Stiffen the shelf of a delivery robot's cabinet. The shelf is a 1.5 mm aluminium tray, 665 mm long and 469 mm deep, screwed to the cabinet at one short end and resting on two fixed sleeves at the other; it carries 300 N of boxes and should sag less than 2 mm with that load spread out. This part joins its underside in the middle of the depth and runs lengthwise. The shelf's ends and back edge are folded down 26 mm, with 662 mm clear between the end folds, and nothing may hang lower, or it takes height from the boxes below. Shelves are wiped with disinfectant. 600 a year.

Only 24.5 mm of height is free under the sheet, so the rib uses nearly all of it: a hat section, 23.5 mm high, which stays 1 mm above the shelf's lower edge.

It is folded from the shelf's own alloy and thickness, 1.5 mm 5052. Alike sheets spot weld well. Two brims, 12.5 mm beyond the channel's walls, give the electrodes room, and the channel is 30 mm wide inside.

The section's second moment is about 12,400 mm⁴. If the rib alone carried all 300 N spread over 665 mm, the moment would be 300 × 665 / 8 = 25 N m. That gives about 25 MPa and a sag of 1.3 mm; the shelf's sheet and folded edge help further.

At 652 mm it ends 5 mm short of each end fold, so it drops in past the bends' radii. Laser cutting and four folds make it.

The model, in FreeCAD:

```python
"""Shelf rib."""

import FreeCAD as App
import Part
from FreeCAD import Vector

CARGO_L = 335
LINER_T = 0.8
SHELF_T = 1.5
RIB = (30, 22, 14)


def outline(points, x):
    """A closed face across X through square corners (y, z) or (y, z, radius)."""
    spots, spans, edges = [Vector(x, *p[:2]) for p in points], [], []
    for k, p in enumerate(spots):
        a = (spots[k - 1] - p).normalize()
        b = (spots[(k + 1) % len(spots)] - p).normalize()
        if len(points[k]) > 2:
            r = points[k][2]
            middle = p + (a + b) * r - (a + b).normalize() * r
            spans.append((p + a * r, middle, p + b * r))
        else:
            spans.append((p, None, p))
    for (first, middle, last), following in zip(spans, spans[1:] + spans[:1]):
        if middle is not None:
            edges.append(Part.Arc(first, middle, last).toShape())
        edges.append(Part.LineSegment(last, following[0]).toShape())
    return Part.Face(Part.Wire(edges))


LINER_X = CARGO_L - LINER_T

half, high, brim = RIB[0] / 2, RIB[1], RIB[0] / 2 + RIB[2]
t = SHELF_T
inner, outer = SHELF_T, SHELF_T + t  # bend radii
near = [(brim, 0), (half, 0, outer), (half, -high, inner),
        (-half, -high, inner), (-half, 0, outer), (-brim, 0)]
far = [(-brim, -t), (-half - t, -t, inner), (-half - t, -high - t, outer),
       (half + t, -high - t, outer), (half + t, -t, inner), (brim, -t)]
rib = outline(near + far, -(LINER_X - 8)).extrude(Vector(2 * (LINER_X - 8), 0, 0))

result = rib
Part.show(result)
```
